We need the right-hand sensor window in a cat toy's nose, in the shape of a cat's head. It must pass 940 nm light and look grey.

Datum: the axis of the round nose, level with the shells' seam; x to the right, z to the belly. The nose is R28 outside and R26 inside. The opening is centred at x 10.5, 11.5 mm wide at the jaw and 12.2 mm over the ears, from the ear tips at z −6.5 to the chin at z 7.3.

The back shell (z below 0) keeps a wall from R26 to R27 behind the ears. It has a round hole of 1.36 mm at x 14.8, z −3.7, and a slot of 1.36 x 1.76 mm, long in x, at x 6.2. Their distance may be 0.12 mm off. The belly shell closes over the rest; behind its 1 mm wall it leaves a pocket 1 mm wider than the head. A light tunnel ends at R25.7.

The window must stay put during assembly, and paws must not push it in. 50,000 a year.

Polycarbonate can be tinted to pass infrared and stands up to paws. Injection moulding gives the outline and the fixings in one shot.

The face follows the nose at R28.1, just proud of the shell. Over the ears it is 1.1 mm thick, to lie on the back shell's wall. Two 1.4 mm pegs behind the ears press into the shell with 0.04 mm of grip. The outer one, in the round hole, locates the window; the inner one, in the slot, only stops it turning. It can stand 0.18 mm to either side, which takes up the 0.12 mm of scatter.

Pegs alone are a poor hold for years of paws, so the belly half has a flange, 0.9 mm wider than the head and reaching back to R25.8. The closed belly shell traps it. The flange's top edge is bevelled to lead it into the pocket.

The part in build123d (millimetres):

```python
"""Right window. The axis of the round nose stands at x = 0, y = -36; the nose points to -y, and the belly (+z) is up."""

import math
from functools import cache
from build123d import *

LEAD_IN = 0.3
FAR = 80
NOSE = 64
HIGH = 15.5
NOSE_R = 28
FLANK = 2
LIP = 1
PLAY = 0.1
NOSE_Y = NOSE_R - NOSE
WINDOW_R = NOSE_R + 0.1
WINDOW_IN, WINDOW_FLANGE = NOSE_R - FLANK - 0.2, 0.9
GATE_RELIEF_W, GATE_RELIEF_H = 2.8, 0.7
WINDOW_X, HEAD_HALF, WAIST = 10.5, 5.65, 0.25
CHIN_Z, JAW_R, BROW_Z = 7.2, 5, -3
CAT_EAR_OUT, CAT_EAR_Z, CAT_EAR_R, NOTCH_OUT = 5, -5.4, 1, 2
PEG_D = 1.4
PEG_OUT = 4.3
PEG_Z = -3.7
PEG_END_R = 25.4


def slab(sketch, start, end):
    """The sketch drawn straight from z = start to z = end."""
    with BuildPart() as p:
        extrude(sketch.moved(Pos(0, 0, start)), amount=end - start, dir=(0, 0, 1))
    return p.part


def rectangle(x0, x1, y0, y1, radius=0):
    with BuildSketch() as s:
        with Locations(((x0 + x1) / 2, (y0 + y1) / 2)):
            Rectangle(abs(x1 - x0), abs(y1 - y0))
        if radius:
            fillet(s.vertices(), radius)
    return s.sketch


def lengthwise(sketch, y0, y1):
    """A sketch in (x, z), drawn along the body."""
    return slab(sketch, -y1, -y0).moved(Plane.XZ.location)


def turned(*corners):
    """A solid of revolution about z through corners (radius, z)."""
    with BuildPart() as p:
        with BuildSketch(Plane.XZ):
            with BuildLine():
                Polyline(*corners, close=True)
            make_face()
        revolve(axis=Axis.Z)
    return p.part


def cat_head(grow=0):
    """One window seen from the front; its ears point to the toy's back."""
    with BuildSketch() as s:
        with BuildLine():
            Line((0, CHIN_Z), (0, BROW_Z - 0.4))
            TangentArc((0, BROW_Z - 0.4), (NOTCH_OUT, BROW_Z), tangent=(1, 0))
            tip = [Vector(CAT_EAR_OUT, CAT_EAR_Z) + Vector(CAT_EAR_R, 0).rotate(Axis.Z, a) for a in (-135, -60, 8)]
            Line((NOTCH_OUT, BROW_Z), tip[0])
            ThreePointArc(*tip)
            # The shell's opening has no waist, so that it leaves its mould and slides over the window
            waist = (HEAD_HALF - (0 if grow else WAIST), 0)
            Polyline(tip[2], waist, (HEAD_HALF, CHIN_Z - JAW_R))
            jaw = CenterArc((HEAD_HALF - JAW_R, CHIN_Z - JAW_R), JAW_R, 0, 90)
            Line(jaw @ 1, (0, CHIN_Z))
        make_face()
        mirror(about=Plane.YZ)
        if grow:
            offset(amount=grow)
    return s.sketch.moved(Pos(WINDOW_X, 0))


def nose_band(inner, outer):
    with BuildPart() as p:
        with Locations((0, NOSE_Y)):
            Cylinder(outer, 2 * HIGH)
            Cylinder(inner, 2 * HIGH, mode=Mode.SUBTRACT)
    return p.part


def window_flange(gap=0, inward=0):
    """The flange behind a window, with a lead-in at its top; with a gap, its drafted pocket."""
    outline = cat_head(WINDOW_FLANGE + gap) & rectangle(0, FAR, -gap, FAR)
    if gap:
        # Relief over the vestige of the window's gate, so that the shells close on their seam
        outline += rectangle(WINDOW_X - GATE_RELIEF_W / 2, WINDOW_X + GATE_RELIEF_W / 2, CHIN_Z, CHIN_Z + WINDOW_FLANGE + GATE_RELIEF_H)
    inner, outer, high = WINDOW_IN - gap - inward, NOSE_R - LIP - PLAY + gap, CHIN_Z + 2 * WINDOW_FLANGE
    lead = [(outer, high)] if gap else [(outer, CHIN_Z + 2 * PLAY), (outer - 2 * LEAD_IN, high)]
    band = turned((inner - gap, -1), (outer + gap, -1), *lead, (inner, high))
    return lengthwise(outline, -FAR, NOSE_Y) & band.moved(Pos(0, NOSE_Y))


def ear_pegs(d):
    """Two pegs behind the right window's ears, which are pressed into the back shell"""
    pegs = []
    for x in (WINDOW_X - PEG_OUT, WINDOW_X + PEG_OUT):
        tip, root = (math.sqrt(r * r - x * x) for r in (PEG_END_R, NOSE_R - LIP / 2))
        peg = turned((0, tip), (d / 2 - 0.2, tip), (d / 2, tip + LEAD_IN), (d / 2, root), (0, root))
        pegs.append(peg.moved(Pos(x, NOSE_Y, PEG_Z) * Rot(90, 0, 0)))
    return pegs


@cache
def window_solid(gap=0):
    """The right window: a cat's head, and behind its upper half a flange that the belly shell traps."""
    with BuildPart() as p:
        add(lengthwise(cat_head(gap), -FAR, NOSE_Y) & nose_band(NOSE_R - LIP, WINDOW_R + 10 * gap))
        add(window_flange(gap))
        add(lengthwise(cat_head(gap) & rectangle(0, FAR, -gap, FAR), -FAR, NOSE_Y) & nose_band(NOSE_R - LIP - 0.5, NOSE_R - 0.5))
    return p.part


with BuildPart() as p:
    add([window_solid(), *ear_pegs(PEG_D)])

result = p.part
```
